- A fixed grip at each end of a serving dish, by which two hands carry it.
- Measured from the lower rivet axis (along y), x outward and z up, with the dish's centre at x = −200.
- It is held by two ears with outer faces at y = ±42, through 3 mm rivets at z = 0 and z = 8.
- The lid, an oval of 402 × 302 mm, lifts straight up past it and can shift sideways by 0.8 mm.
- A spring strip lies below, its top at z = 25.5, from x = 3 to 12. It needs 1.2 mm to bow upward, and must be stopped within 2 mm.
- A finger tab hangs from that strip with its outer face at x = 18, or 21 at its flared end. Carrying fingers go outside it.
- Worst load: 112.5 N upward at x = 22, with no lasting bend.
- Nothing may reach past x = 35, since the dish is to be 470 mm long over both grips.
- 100,000 a year.

One plate with its two ends bent down does the whole job: a half-round top for the hand and two cheeks for the rivets. A progressive die makes it from stainless 304, and tumbling and buffing take the edges off.

The top's underside is at z = 27. That gives the spring strip 1.5 mm, enough to bow freely, and then backs it. The inner edge follows the lid's rim with 1 mm of play, just more than the lid can shift. The nose at x = 35 leaves 17 mm for fingers outside the tab, and 14 mm at its flared end.

Thickness follows from the load: 112.5 N × 86 mm / 4 over a section of 33 × 2 mm gives 110 MPa, about half of yield. At 1.5 mm it would be 195 MPa.

The bends have a 2 mm inside radius, equal to the thickness. The cheeks narrow downward to a rounded V round the 3.1 mm holes.

The model, in OpenSCAD:

```openscad
// Lug.

$fn = 96;

HALF_LENGTH = 195;
HALF_WIDTH = 145;
RIM = 6;
PIVOT_X = 200;
STOP_Z = 8;
PLATE_T = 2;
BEND_R = 2;
LUG_Z = 27; // underside of the lug, which backs the spring strip when it bows upward
LUG_NOSE = 35;
LUG_WIDTH = 88;
LUG_BEND_Y = LUG_WIDTH / 2 - PLATE_T - BEND_R;
LUG_EDGE = RIM + 1; // the lid's rim passes inside it with this play
CHEEK_IN = -3;
CHEEK_OUT = 12;
CHEEK_NECK = 4;
CHEEK_R = 3;
CHEEK_HEEL = [-9, 11];
CHEEK_TIP = [0, -12.5];
TAIL_HOLE = 3.1;
eps = 0.01;

function oval(grow) = [HALF_LENGTH + grow, HALF_WIDTH + grow];

// An arc of an ellipse centred at x on the X axis.
function ellipse_arc(x_radius, y_radius, x, start, end) = [
    for (i = [0 : $fn])
        let (t = start + (end - start) * i / $fn)
            [x + x_radius * cos(t), y_radius * sin(t)]
];

// The lug's flat top, between its two bends.
module lug_plan() {
    reach = LUG_NOSE - CHEEK_IN;
    nose_y = LUG_BEND_Y / sqrt(1 - pow((CHEEK_OUT - CHEEK_IN) / reach, 2));
    nose_end = acos((CHEEK_OUT - CHEEK_IN) / reach);

    // where the rounding of the back corners touches the oval and the bend line
    a = oval(LUG_EDGE)[0];
    b = oval(LUG_EDGE)[1];
    corner_r = 1;
    function touch(t, steps) =
        steps == 0 ? t :
        let (normal = norm([b * cos(t), a * sin(t)]))
            touch(asin((LUG_BEND_Y - corner_r) / (b + corner_r * a / normal)), steps - 1);
    t = touch(asin(LUG_BEND_Y / b), 20);
    touch_x = a * cos(t) - PIVOT_X;
    corner_x = touch_x + corner_r * b * cos(t) / norm([b * cos(t), a * sin(t)]);

    corner_turn = 90 + atan2(a * sin(t), b * cos(t));
    corner_steps = 32;
    corner = [
        for (i = [0 : corner_steps - 1])
            let (angle = 90 + corner_turn * i / corner_steps)
                [corner_x + corner_r * cos(angle),
                 LUG_BEND_Y - corner_r + corner_r * sin(angle)]
    ];

    polygon(concat(
        ellipse_arc(reach, nose_y, CHEEK_IN, -nose_end, nose_end),
        corner,
        ellipse_arc(a, b, -PIVOT_X, t, -t),
        [for (i = [corner_steps - 1 : -1 : 0]) [corner[i][0], -corner[i][1]]]
    ));
}

// A side of the lug, with its rivet holes.
module cheek(top) {
    spare = 2 * CHEEK_R; // keeps the rounding off the top corners
    translate([0, LUG_WIDTH / 2, 0])
        rotate([90, 0, 0])
            linear_extrude(PLATE_T)
                difference() {
                    offset(r = -CHEEK_R)
                        offset(r = 2 * CHEEK_R)
                            offset(delta = -CHEEK_R)
                                polygon([
                                    [CHEEK_OUT, top + spare],
                                    [CHEEK_IN, top + spare],
                                    [CHEEK_IN, top - CHEEK_NECK],
                                    CHEEK_HEEL,
                                    CHEEK_TIP,
                                    [CHEEK_OUT, top - CHEEK_NECK]
                                ]);
                    translate([CHEEK_IN - 1, top])
                        square([CHEEK_OUT - CHEEK_IN + 2, spare + 1]);
                    for (z = [0, STOP_Z])
                        translate([0, z])
                            circle(d = TAIL_HOLE);
                }
}

// The bend that turns a side down from the flat top.
module bend(top) {
    inner = BEND_R;
    outer = BEND_R + PLATE_T;
    step = 360 / $fn;
    // short legs run into the flat top and the cheek
    translate([CHEEK_IN, LUG_BEND_Y, top])
        rotate([90, 0, 90])
            linear_extrude(CHEEK_OUT - CHEEK_IN)
                polygon(concat(
                    [[-eps, inner], [-eps, outer]],
                    [for (i = [0 : $fn / 4]) outer * [sin(i * step), cos(i * step)]],
                    [[outer, -eps], [inner, -eps]],
                    [for (i = [0 : $fn / 4]) inner * [cos(i * step), sin(i * step)]]
                ));
}

module side() {
    cheek(LUG_Z - BEND_R);
    bend(LUG_Z - BEND_R);
}

union() {
    translate([0, 0, LUG_Z])
        linear_extrude(PLATE_T)
            lug_plan();
    side();
    mirror([0, 1, 0])
        side();
}
```
